Each wrist seam of a robot arm needs a cover that keeps out coolant mist and hides eight countersunk screw heads. It sits on a Ø73.6 mm seat, in a gap 7 mm wide between two shoulders, both Ø76 mm at two seams, and Ø76 and Ø75 mm at the others, and may stand at most 1 mm proud of the larger. At three of the four seams one shoulder is a loose PTFE ring, 0.8 mm thick, which the cover must press sideways against a housing that turns past it at up to 30 rpm; the cover has to come off by hand for service, and 16,000 are needed a year.

The cover has to grip its seat, push sideways and come off without tools, so it is one stretched rubber band. NBR stands up to oily coolant, and compression moulding gives a closed ring with no joint to leak.

The bore is Ø72.8, so the band stretches by about 1% on the Ø73.6 seat and stays put. It is 7.6 mm wide in a 7 mm gap. That squeezes each edge by 0.3 mm, which seals the fixed shoulder and loads the PTFE ring at the turning one. The edges are square so that they bear over the shoulders' full height.

The wall is 1.4 mm at the edges and about 1.6 mm in the middle. The slight crown gives a smooth outside. Fitted, the band stands a few tenths of a millimetre proud of the Ø76 shoulders.

CAD program (CadQuery, mm):

```python
"""Small flat ring."""

import cadquery as cq

RING_STRETCH = 0.4
RING_BITE = 0.3
SLEEVE_R = 36.8

bore_r = SLEEVE_R - RING_STRETCH
r = 38
width = 7

edge = r - RING_STRETCH / 2

profile = (
    cq.Sketch()
    .polygon([
        (bore_r, -RING_BITE),
        (edge, -RING_BITE),
        (edge + 0.3, width / 2),
        (edge, width + RING_BITE),
        (bore_r, width + RING_BITE),
        (bore_r, -RING_BITE),
    ])
    .vertices(">X")
    .fillet(4 * width)
    .reset()
)

result = cq.Workplane("XZ").placeSketch(profile).revolve(360, (0, 0, 0), (0, 1, 0))
```
